In a glue dispenser a disposable cartridge stands inside a pressurised barrel. This part leads the glue from the cartridge's neck out through the barrel's base, and glue may touch neither barrel nor base.

Datum: the top of the base, z up.

- Cartridge: female 1/4 NPT neck above the base; it is carried by this part.
- Base: 18 mm bore from z 0 to -21, its top edge widened to 20 mm.
- Air at up to 8 bar surrounds the cartridge and must not leak past.
- Hose fitting below the base: G1/8, 6 mm thread, 14 mm hexagon, sealing on its face.
- To change cartridges, the operator pulls off the hose and pushes cartridge, adapter and fitting up through the base together.
- The adapter is then screwed into the next cartridge with a spanner.
- Adhesives and solvents; 300 a year.

Glue and solvents touch this part, so it is 303 stainless, turned in bar work and passivated. Only the spanner flats are milled.

The body is 17.9 mm across and slides in the 18 mm bore. An O-ring of 14.5 x 2 sits in a groove with a 14.7 mm root. The gap is 1.65 mm, so the ring is squeezed by 17 %.

A 24 mm collar, 5 mm thick, rests on the base. At 8 bar it carries 254 mm² x 0.8 = 203 N. The collar has flats 21 mm apart for the spanner. Above it stands an 11 mm stud with the NPT thread; its first 2.2 mm are a relief groove.

The lower end is flush with the base's underside, with a G1/8 thread 7 mm deep. The fitting's hexagon measures 16.2 mm over its corners, so it follows the adapter up through the bore. A 7 mm hole runs right through, and leaves 2.1 mm of wall at the relief groove.

The model, in CadQuery:

```python
"""Outlet adapter. Screwed into the cartridge's neck, it slides through the base; the glue touches neither barrel nor base.
Origin on the axis, 12 mm below the top of the base; z up."""

import cadquery as cq

G18_D = 9.73
G18_CORE = 8.8
LEAD_IN = 0.5
BASE_FLANGE = 9
BASE_PLUG = 12
NPT_D = 13.72
NPT_L = 11
OUTLET_D, OUTLET_PLAY, OUTLET_COLLAR, OUTLET_FLATS, OUTLET_BORE, OUTLET_GROOVE = 18, 0.1, (24, 5), 21, 7, (14.7, 2.6, 6)

OUTLET_TOP = BASE_PLUG + OUTLET_COLLAR[1]
OUTLET_TAPPED, NPT_NECK = 7, (11.2, 2.2)


def spanner_flats(across, z0, z1):
    """The two blocks to cut away beside the flats."""
    return (
        cq.Workplane("XY", origin=(0, 0, z0))
        .pushPoints([(0, -across * 3 / 4), (0, across * 3 / 4)])
        .rect(across, across / 2)
        .extrude(z1 - z0)
    )


r, collar, stud, (root, wide, z) = (OUTLET_D - OUTLET_PLAY) / 2, OUTLET_COLLAR[0] / 2, NPT_D / 2, OUTLET_GROOVE
low, end = -BASE_FLANGE, OUTLET_TOP + NPT_L

outline = [
    (OUTLET_BORE / 2, low),
    (r - LEAD_IN, low),
    (r, low + LEAD_IN),
    (r, z - wide / 2),
    (root / 2, z - wide / 2),
    (root / 2, z + wide / 2),
    (r, z + wide / 2),
    (r, BASE_PLUG),
    (collar, BASE_PLUG),
    (collar, OUTLET_TOP),
    (NPT_NECK[0] / 2, OUTLET_TOP),
    (NPT_NECK[0] / 2, OUTLET_TOP + NPT_NECK[1]),
    (stud, OUTLET_TOP + NPT_NECK[1]),
    (stud, end - 1),
    (stud - 1, end),
    (OUTLET_BORE / 2, end),
]

adapter = (
    cq.Workplane("XZ")
    .polyline(outline)
    .close()
    .revolve(360, (0, 0, 0), (0, 1, 0))
    .faces("<Z")
    .workplane(origin=(0, 0, low))
    .hole(G18_D, OUTLET_TAPPED)
    .faces("<Z")
    .workplane(origin=(0, 0, low))
    .hole(G18_CORE, OUTLET_TAPPED + 2)
    .cut(spanner_flats(OUTLET_FLATS, BASE_PLUG, OUTLET_TOP))
)

result = adapter
```
